- Sliding surface on a steel bar in a parts rack. Operators push steel gearbox carriers along it, and it must not scratch them.
- The bar is 25 mm wide. It has M5 threads, 9 mm deep, at 30, 570 and 1,110 mm from the start of the strip's place, which is 1,140 mm long. Another strip follows directly.
- The lane's middle is 62 mm from the bar's. The carrier rests on a ring 112 mm across; the body below it is 86 mm across and must pass the strip.
- Carriers weigh 7 kg, stand every 170 mm and rest with half their weight on this strip.
- Nothing may stand above the sliding surface.
- Fitted at about 20 °C, used from 10 to 35 °C.
- 384 a year.

Acetal slides well on dry steel and is softer than the ring, but it grows about 0.11 mm per metre and kelvin. From 20 to 35 °C the end screws, 540 mm from the middle one, see 0.9 mm of movement. So the middle hole is a plain 5.5 mm and fixes the strip, while the end holes are 7 mm and leave 1 mm each way. The strip is 1,137 mm long, which leaves 3 mm to the next one; together they need about 1.9.

A width of 32 mm puts the inner edge 46 mm from the lane's middle. The body passes with 3 mm to spare, and the ring overlaps the strip by 10 mm.

Recesses 14 mm wide and 6 mm deep sink flanged screw heads well below the surface and leave 9 mm of the 15 mm thickness under them. The strip is sawn from bar; the recesses, holes and six shallow cross marks are milled.

The model, in CadQuery:

```python
"""Long strip."""

import cadquery as cq

CLEAR = {3: 3.4, 4: 4.5, 5: 5.5, 6: 6.6, 8: 9}
STRIP_W, STRIP_T, STRIP_L, STRIP_END, STRIP_SINK = 32, 15, 1140, 30, 6
STRIP_SEAT, STRIP_FLOAT = 14, 7  # flange screws at 1 N m; the end holes leave the acetal 1 mm to grow
STRIP_GAP = 3  # the two strips of a rail grow toward each other as they warm
MARK_START, MARK_PITCH, MARK_W, MARK_DEPTH = 128, 190, 3, 1


def strip_screws(length):
    return STRIP_END, length / 2, length - STRIP_END


length = STRIP_L
points = [(0, y) for y in strip_screws(length)]

strip = (
    cq.Workplane("XY", origin=(0, length / 2, 0))
    .box(STRIP_W, length - STRIP_GAP, STRIP_T, centered=(True, True, False))
    .faces(">Z")
    .workplane(origin=(0, 0, 0))
    .pushPoints(points[::2])
    .cboreHole(STRIP_FLOAT, STRIP_SEAT, STRIP_SINK)
    .pushPoints(points[1:2])
    .cboreHole(CLEAR[5], STRIP_SEAT, STRIP_SINK)
    .pushPoints([(0, y) for y in range(MARK_START, length, MARK_PITCH)])
    .rect(STRIP_W, MARK_W)
    .cutBlind(-MARK_DEPTH)
)

result = strip
```
